A toy robot's arms rise as its legs spread. In each shoulder a small crank takes the movement from a link and passes it to the arm by friction, so that a child can still move the arm by hand.
- Datum: the shoulder's axis, z forward from the body's seam.
- It turns on a fixed tubular ABS post, 7 mm across, that ends at z = -2.6. A 4.6 mm pin continues forward from there.
- The link's eye has a 3.2 mm bore, lies from z = -12 to -9.9, and moves on a radius of 11.5 mm through 51 degrees.
- The arm's cup is 9.7 mm inside, from z = -1.3 to its floor at 0.7. A rubber ring, 7 mm inside with a 1.5 mm cord, works between cup and crank.
- The arm needs about 5 mN m; the ring slips at roughly 30.
- Left and right shoulders should share one part: 400,000 a year.

The crank meets three neighbours, and is built up in three steps along its axis. At the rear a skirt, bored 7.25 mm, turns on the tubular post. In the middle a plate 2.2 mm thick reaches out to the link. In front a sleeve, 7.2 mm across, carries the rubber ring inside the arm's cup. The gap there is (9.7 - 7.2) / 2 = 1.25 mm, so the 1.5 mm cord is squeezed by 0.25 mm, and that sets the friction.

The link runs well behind the plate, so its peg is long. It is 3.8 mm thick and steps down to 2.95 mm in the eye. With the legs at their highest, the link pulls only 6.6 mm from the axis. When the ring slips there, the link's force is 30 / 6.6 = 4.5 N, which bends the peg's root with about 6 MPa.

The shape is the same above and below its arm, so it fits both shoulders. Injection moulded acetal slides on the ABS post with little friction.

The part in build123d (millimetres):

```python
"""Shoulder crank. Its skirt turns on the tubular post; the link rocks it, and the rubber ring on its sleeve takes the arm along by friction."""

import math
from build123d import *

DRAFT = 0.6
PLAY = 0.2
BOSS_D = 4.6
WELL_OUTSIDE = 7.0
SPIGOT = 1.0
NOSE = 0.4
SHOULDER_JOINT = -3.6
STUB_D = 7.2
TAIL_R = 11.5
LINK_Z, LINK_EYES = (-12, -9.9), [(3.8, 3.1), (3, 2.6)]  # peg and eye's radius, at the leg and at the shoulder
CRANK_HUB_D = 9.3
CRANK_Z = (-5.6, -3.6, -1.4)
CUP_Z = (-1.3, 0.7, 2.5)


def corners(points):
    """For each rounded corner: the shares of the edges before and after that it takes, and its arc's weight."""
    n, spots = len(points), [Vector(*p[:2]) for p in points]
    edges = [spots[(k + 1) % n] - spots[k] for k in range(n)]
    turns = [math.radians(edges[k - 1].get_angle(edges[k])) for k in range(n)]
    want = [points[k][2] * math.tan(turns[k] / 2) if points[k][2:] else 0 for k in range(n)]
    room = [min(1, 0.94 * edges[k].length / (want[k] + want[(k + 1) % n] or 1e-6)) for k in range(n)]
    take = [want[k] * min(room[k - 1], room[k]) for k in range(n)]
    return [(take[k] / edges[k - 1].length, take[k] / edges[k].length, math.cos(turns[k] / 2)) for k in range(n)]


def outline(points, z=0):
    """A closed wire through (x, y, corner radius)."""
    n, spots, edges = len(points), [Vector(p[0], p[1], z) for p in points], []
    ends = [(v + (spots[k - 1] - v) * a, v + (spots[(k + 1) % n] - v) * b) for k, (v, (a, b, _)) in enumerate(zip(spots, corners(points)))]
    for k, (a, b) in enumerate(ends):
        if (a - b).length > 1e-6:
            edges.append(Edge.make_tangent_arc(a, spots[k] - a, b))
        edges.append(Edge.make_line(b, ends[(k + 1) % n][0]))
    return Wire(edges)


def taper(length, draft=DRAFT):
    return abs(length) * math.tan(math.radians(draft))


def post(at, root, tip, d, draft=DRAFT):
    """A boss or a core pin along z, d across at its tip."""
    place = Plane((*at, tip), z_dir=(0, 0, root - tip))
    return Solid.make_cone(d / 2, d / 2 + taper(root - tip, draft), abs(root - tip), place) if draft else Solid.make_cylinder(d / 2, abs(root - tip), place)


def hole(at, z0, z1, d):
    return post(at, z0, z1, d, 0)


def slab(points, z0, z1):
    return Solid.extrude(Face(outline(points, z0)), (0, 0, z1 - z0))


def nosed(at, root, tip, d):
    """A boss with a lead-in on its tip."""
    shoulder = tip + math.copysign(NOSE, root - tip)
    return turned([(0, tip), (d / 2 - NOSE, tip), (d / 2 + taper(NOSE), shoulder), (d / 2 + taper(root - tip), root), (0, root)]).moved(Pos(*at))


def turned(points):
    """A solid of revolution about z, from (radius, z, corner radius)."""
    return Solid.revolve(Plane.XZ * Face(outline(points)), 360, Axis.Z)


O = (0, 0)
SHOULDER_BORE = BOSS_D + PLAY + 0.1

tail, (skirt, back, face) = (-TAIL_R, 0), CRANK_Z
with BuildPart() as part:
    add([hole(O, skirt, face, CRANK_HUB_D), slab([(-TAIL_R - 2.1, -2.1, 2), (-3, -2.1), (-3, 2.1), (-TAIL_R - 2.1, 2.1, 2)], back, face)])
    add(turned([(0, face), (STUB_D / 2, face), (STUB_D / 2, CUP_Z[1] - 0.4), (STUB_D / 2 - 0.2, CUP_Z[1] - 0.1), (0, CUP_Z[1] - 0.1)]))
    add([post(tail, back, LINK_Z[1] + 0.1, 3.8), nosed(tail, LINK_Z[1] + 0.1, LINK_Z[0] - 0.3, LINK_EYES[1][0] - 0.05)])
    add([hole(O, back, CUP_Z[1], SHOULDER_BORE), hole(O, skirt, SHOULDER_JOINT + SPIGOT + 0.1, WELL_OUTSIDE + PLAY + 0.05)], mode=Mode.SUBTRACT)

result = part.part
```
